Please design the middle shell section of a small drone that stows in an 82 mm bore tube. Datum: the upright axis, Z from the ground. It fills Z 133 to 217 between neighbours 79 mm across.

- Four arms fold down into it at 45° to X and Y. Each is 12.6 mm wide down to Z 199.5, widens to 25.6 mm at Z 168 and ends round at Z 139. Motors and hubs reach inward to radius 11, around Z 152.5, and blades up to Z 202.
- Hinge head, above: four M2 screws at radius 33, on X and Y. Its ledges, 17.6 mm wide, dip to Z 212.5 inside radius 32, and to Z 210.5 over their middle 12.8 mm.
- Battery frame, below: four M1.6 screws at Z 138, level, parallel to the radius through each arm's middle and 13 mm anticlockwise of it. They enter lugs that rise to Z 140.6 and end 33.1 mm out along that radius. Its roof at Z 133 may push up with 76 N.
- Battery cover: four tabs, each with a radial M1.6 screw at Z 138, 19° clockwise of each arm.
- Battery leads climb inside; motor leads need room between the arms. Their plugs, 5.1 mm radially by 11.9 mm across, hang there from the head at radius 26.5, on X and Y, down to Z 203.
- Two aerials stand on the frame between the arms, at radius 31: one on +X, 10 mm thick, up to Z 175, and one on -Y, 3 mm thick, up to Z 178. A 1.1 mm aerial lead crosses the frame's roof under one arm. A wiring harness, 3.2 mm thick, runs from the head down to the frame between the arms on -X.

We build 200 a year.

Deep pockets, thin linings and hollow spaces in one piece suit powder printing in PA12, and 200 a year would not repay a mould. It is printed upright, so that it stays round.

Each arm gets a keyhole 13.5 mm wide above and 27 mm below, which leaves 0.45 and 0.7 mm a side. The skin is 0.9 mm and the pocket linings 0.8 mm. The pillars between the pockets are hollow and open at both ends, for leads and for loose powder.

Webs of 0.8 mm part the pockets. A 36.4 × 13 mm window through them makes room for the hubs, and above Z 180 the core is open for the battery leads.

Under each pocket a 1.2 mm keel stands on the frame's roof and, if all four share evenly, takes a quarter of the 76 N, 19 N. Head and cover screw into heat-set inserts. The frame's screws pass through 2.0 mm holes, which forgive scatter between two prints.

The model, in CadQuery:

```python
"""Slotted body."""

import math
import cadquery as cq

R = 39.5  # 80.6 mm over the screw heads
WALL, SKIN, LINING = 1.0, 0.9, 0.8  # plates, round shells, pockets
EDGE = 0.3  # lead-in of bores, spigots and shaft ends
FIT, PLAY = 0.2, 0.25  # a side: push fit of thin shells, free fit
BODY_Z = 133
HEAD_Z = 217
ARMS = (-45, 45, 135, 225)  # front right, rear right, rear left, front left
PILLARS = (0, 90, 180, 270)
M16_CLEAR = 1.8
M2_CLEAR = 2.3
M16_COARSE = 2.0  # ISO 273 coarse, for the screws of the battery frame: two prints scatter by up to 0.36 between them
M16_BORE = 3.6
M16_INSERT = (2.6, 3)
M2_INSERT = (3, 4)
SLOT_NARROW, SLOT_WIDE = 13.5, 27
SLOT_TAPER_TOP, SLOT_TAPER_BOTTOM, SLOT_END_Z = 199.5, 168, 150.5
WEB_WINDOW, WEB_WINDOW_Z = (36.4, 13), 156.5
WEB_TOP_Z, LINING_TOP_Z, KEEL_T = 180, 192, 1.2
COAX_WAY_R, COAX_WAY = 26.5, 2.6  # notch in each keel
POCKET_VENT, POCKET_VENT_AT = (13, 5), (20.5, 4.5)
HEAD_SCREW_R = 33
LOWER_SCREW_Z = 138
TAB_ANGLE = -19  # from each arm
TAB = ((-9.6, 0), (-4.1, 5), (-4.1, 9.3), (0, 9.3), (2.6, 6), (2.6, 5), (7.3, 0))  # across, above the seam
TAB_R = 38.2  # inside of the battery cover's tabs and rims
TAB_INSERT_R = 37.9
FRAME_SCREW_SIDE, FRAME_SEAT, FRAME_BOSS = 13, 34.6, 33.2  # beside each slot and parallel to the radius through its middle
HINGE_R = 35
FORK_GAP = 13.2
LUG_T = 2.2
FORK_HALF = FORK_GAP / 2 + LUG_T
LEDGE_R = 24
LEDGE_ROOT = 4.5
ARM_UNDER = -3


def polar(r, angle, z=0.0, side=0.0):
    """A point at radius r in that direction, and side further anticlockwise."""
    c, s = math.cos(math.radians(angle)), math.sin(math.radians(angle))
    return (r * c - side * s, r * s + side * c, z)


def facing(at, way):
    """A place whose z points that way."""
    return cq.Location(cq.Plane(origin=at, normal=way))


def radial(angle, r, z, side=0.0):
    """Places on the four sides of the body, z pointing outward."""
    return [facing(polar(r, a + angle, z, side), polar(1, a + angle)) for a in ARMS]


def block(x, y, z):
    """A box between two values of each coordinate."""
    return cq.Workplane("XY", origin=(sum(x) / 2, sum(y) / 2, sum(z) / 2)).box(
        abs(x[1] - x[0]), abs(y[1] - y[0]), abs(z[1] - z[0])
    )


def both(half):
    return (-half, half)


def four(piece, angle=0.0):
    """Repeats a feature that is drawn on +X at each of the arms."""
    return cq.Workplane("XY").newObject(
        [piece.val().moved(cq.Location((0, 0, 0), (0, 0, 1), a + angle)) for a in ARMS]
    )


def insert_hole(size, clear, beyond=2):
    r, depth = size[0] / 2, size[1]
    return (
        cq.Workplane("XZ")
        .polyline([
            (0, 0.5), (r + EDGE, 0.5), (r + EDGE, 0), (r, -EDGE), (r, -depth),
            (clear / 2, -depth), (clear / 2, -depth - beyond), (0, -depth - beyond),
        ])
        .close()
        .revolve(360, (0, 0), (0, 1))
    )


def sunk_hole(bore, clear, depth, above=6):
    return (
        cq.Workplane("XY").circle(bore / 2).extrude(above)
        .union(cq.Workplane("XY").circle(clear / 2).extrude(-depth))
    )


TAB_INSERTS = radial(TAB_ANGLE, TAB_INSERT_R, LOWER_SCREW_Z)
FRAME_SCREWS = radial(0, FRAME_SEAT, LOWER_SCREW_Z, FRAME_SCREW_SIDE)


def slot_prism(grow, start, end):
    """The keyhole that takes a folded arm, along +X."""
    narrow, wide = SLOT_NARROW / 2 + grow, SLOT_WIDE / 2 + grow
    return (
        cq.Workplane("YZ", origin=(start, 0, 0))
        .polyline([
            (-wide, SLOT_END_Z), (-wide, SLOT_TAPER_BOTTOM), (-narrow, SLOT_TAPER_TOP), (-narrow, HEAD_Z + 1),
            (narrow, HEAD_Z + 1), (narrow, SLOT_TAPER_TOP), (wide, SLOT_TAPER_BOTTOM), (wide, SLOT_END_Z),
        ])
        .threePointArc((0, SLOT_END_Z - wide), (-wide, SLOT_END_Z))
        .close()
        .extrude(end - start)
    )


def arm_pocket():
    """The keyhole, up to the thin webs that part it from its neighbours."""
    corner = LINING / math.sqrt(2)
    wedge = (
        cq.Workplane("XY", origin=(0, 0, BODY_Z))
        .polyline([(corner, 0), (corner + 50, -50), (corner + 50, 50)])
        .close()
        .extrude(HEAD_Z - BODY_Z + 2)
    )
    return slot_prism(0, 0, R + 2).intersect(wedge)


def tab_prism(grow, inner, outer):
    """One of the battery cover's tabs, between two radii, on +X."""
    ring = cq.Workplane("XY", origin=(0, 0, BODY_Z)).circle(outer).circle(inner).extrude(15)
    return (
        cq.Workplane("YZ", origin=(30, 0, BODY_Z))
        .polyline(TAB[::-1])
        .close()
        .offset2D(grow, "intersection")
        .extrude(12)
        .intersect(ring)
    )


# they stand on the battery frame
lower_bosses = (
    block((FRAME_BOSS, R), (FRAME_SCREW_SIDE - 3, FRAME_SCREW_SIDE + 3), (BODY_Z, LOWER_SCREW_Z + 3))
    .union(
        block((TAB_INSERT_R - 4, R - WALL / 2), both(2.6), (BODY_Z, LOWER_SCREW_Z + 2.6))
        .rotate((0, 0, 0), (0, 0, 1), TAB_ANGLE)
    )
    .union(block((0, R), both(KEEL_T / 2), (BODY_Z, SLOT_END_Z)))
    .cut(block((COAX_WAY_R, COAX_WAY_R + COAX_WAY), both(KEEL_T / 2), (BODY_Z, BODY_Z + COAX_WAY)))
)

# seat of the root of the head's ledge, and the way of the motor leads into the pillar
notch = block(
    (0, HINGE_R + ARM_UNDER + PLAY), both(FORK_HALF + PLAY), (HEAD_Z - LEDGE_ROOT - PLAY, HEAD_Z)
).union(block((0, LEDGE_R), both(SLOT_WIDE / 2), (LINING_TOP_Z, HEAD_Z)))

# air from the pockets goes down through them into the battery frame
vents = (
    cq.Workplane("XY", origin=(0, 0, BODY_Z))
    .pushPoints([(POCKET_VENT_AT[0], side) for side in both(POCKET_VENT_AT[1])])
    .rect(*POCKET_VENT)
    .extrude(SLOT_END_Z - BODY_Z)
    .edges("|Z")
    .fillet(2)
)

body = (
    cq.Workplane("XY", origin=(0, 0, BODY_Z))
    .circle(R + 1)
    .circle(R - SKIN)
    .extrude(HEAD_Z - BODY_Z)
    .union(four(slot_prism(LINING, 2, R)))  # linings of the pockets; the pillars between them are hollow
    .union(
        cq.Workplane("XY", origin=(0, 0, SLOT_END_Z - SLOT_WIDE / 2 - LINING - 0.3))
        .circle(4)
        .extrude(HEAD_Z - BODY_Z)
    )
    .union(four(tab_prism(WALL + 0.2, TAB_R - FIT - WALL, R), TAB_ANGLE))
    .union(four(lower_bosses))
    .union(
        cq.Workplane("XY", origin=(0, 0, HEAD_Z))
        .polarArray(HEAD_SCREW_R + 3, 0, 360, 4)
        .slot2D(12, 6)
        .extrude(-M2_INSERT[1] - 1)
    )
    .intersect(cq.Workplane("XY", origin=(0, 0, BODY_Z)).circle(R).extrude(HEAD_Z - BODY_Z))
    .cut(four(arm_pocket()))
    .cut(four(vents))
    .cut(four(notch))
    # open core, for the battery's leads
    .cut(block(both(SLOT_NARROW / 2 + 2), both(SLOT_NARROW / 2 + 2), (WEB_TOP_Z, HEAD_Z)))
)

window = cq.Sketch().rect(*WEB_WINDOW).vertices().fillet(0.8)
for plane in ("XZ", "YZ"):  # room for the folded hubs
    body = body.cut(
        cq.Workplane(plane, origin=(0, 0, WEB_WINDOW_Z)).placeSketch(window).extrude(WALL, both=True)
    )

body = body.cut(four(tab_prism(FIT, TAB_R - FIT, R + 1), TAB_ANGLE))
for place in TAB_INSERTS:
    body = body.cut(insert_hole(M16_INSERT, M16_CLEAR, 1.2).val().moved(place))
for place in FRAME_SCREWS:
    body = body.cut(sunk_hole(M16_BORE + 0.3, M16_COARSE, 2).val().moved(place))
for a in PILLARS:
    body = body.cut(insert_hole(M2_INSERT, M2_CLEAR).translate(polar(HEAD_SCREW_R, a, HEAD_Z)))

result = body
```
